Ten hangers a year are needed for the lift servo of a desk plotter. The servo lies on its side with its shaft pointing at the carriage. Heights are from the level seat that carries the hanger, distances from the line of its two screws.
- The screws are M3, 13 mm apart, and go down through the seat. The seat ends 6.7 mm from them, away from the carriage.
- The servo's ears bear on an upright plane 9 mm from the screws, away from the carriage. The case passes through toward the carriage. Hot-melt glue round the case and over the ears holds the servo.
- The shaft is at -26 mm, midway between the screws. The case is 23 mm high and 12 mm wide, centred 5.5 mm above the shaft, with ears 32 mm overall.
- Toward the carriage there is room for 12.3 mm. Downward, stay above -45 mm to clear the base.
- A wheel on the shaft pushes up with 1.2 N, 16 mm from the ears' plane.

The servo needs an upright wall and the seat needs a level flange, so this is another use for stock angle. A 50 x 50 x 2 mm aluminium section is sawn 25 mm wide and trimmed to legs of 42 and 21 mm. The wall ends 40 mm below the seat, clear of the base, and the flange stops 0.3 mm inside its room.

The servo opening is the standard 23.3 x 12.5 mm. Its outer edge has a 0.3 mm chamfer, on the side where the case goes in. The wheel's push bends the wall with 1.2 × 16 = 19 N mm. Beside the opening 12.5 mm of width is left, which gives 19 / 8.3 = 2.3 MPa.

The screw holes are 3.4 mm, with chamfered mouths on the upper face. Screws let the servo, horn and wheel be built up on the bench.

CAD program (OpenSCAD, mm):

```openscad
// Outer lift bracket: the hanger. The origin is on its heel, midway along the width.
// x runs down from the flange's upper face, which is 2 mm above the seat; z runs from the ears' plane
// toward the carriage, with the screws at z = 9.

$fn = 96;

base_thickness = 18;
facing_thickness = 0.5;  // laminate, kept waxed: the hard, slick face that the lift wheel skids on; its thickness
foot_height = 4;
lead_in = 0.3;  // chamfer at the mouths of holes
angle_wall = 2;
outer_length = 42;
bracket_leg = 21;
bracket_width = 25;
outer_x = -30;
outer_top = 74.5;
bracket_screw_x = -21;
bracket_screw_pitch = 13;
bracket_hole = 3.4;
// the standard opening for a 9 g servo case (SG90)
opening_length = 23.3;
opening_width = 12.5;
opening_corner = 1.25;
case_length = 23;
shaft_from_end = 6;
wheel_d = 33;
wheel_offset = 7.5;
base_top = foot_height + base_thickness + facing_thickness;
lift_shaft_z = base_top + wheel_d / 2 + wheel_offset;  // the wheel's centre hangs under the shaft: pen up
case_middle = shaft_from_end - case_length / 2;
outer_opening_x = outer_top - lift_shaft_z + case_middle;
eps = 0.01;

module angle() {
    rotate([90, 0, 0])
        linear_extrude(bracket_width, center = true)
            polygon([
                [0, 0], [outer_length, 0], [outer_length, angle_wall],
                [angle_wall, angle_wall], [angle_wall, bracket_leg], [0, bracket_leg]
            ]);
}

// Hull of the child, set at the centres of the opening's corners.
module over_corners() {
    hull()
        for (x = [-1, 1], y = [-1, 1])
            translate([x * (opening_length / 2 - opening_corner), y * (opening_width / 2 - opening_corner), 0])
                children();
}

module servo_opening() {
    over_corners()
        translate([0, 0, -eps])
            cylinder(h = angle_wall + 2 * eps, r = opening_corner);
    // chamfer at the mouth
    over_corners()
        translate([0, 0, -eps])
            cylinder(h = lead_in + 2 * eps, r1 = opening_corner + lead_in + eps, r2 = opening_corner - eps);
}

// A through hole along +z whose mouth, at z = 0, is broken by the lead-in.
module screw_hole(d) {
    translate([0, 0, -eps]) {
        cylinder(h = angle_wall + 2 * eps, d = d);
        cylinder(h = lead_in + 2 * eps, r1 = d / 2 + lead_in + eps, r2 = d / 2 - eps);
    }
}

difference() {
    angle();
    translate([outer_opening_x, 0, 0])
        servo_opening();
    for (side = [-1, 1])
        translate([0, side * bracket_screw_pitch / 2, bracket_screw_x - outer_x])
            rotate([0, 90, 0])
                screw_hole(bracket_hole);
}
```
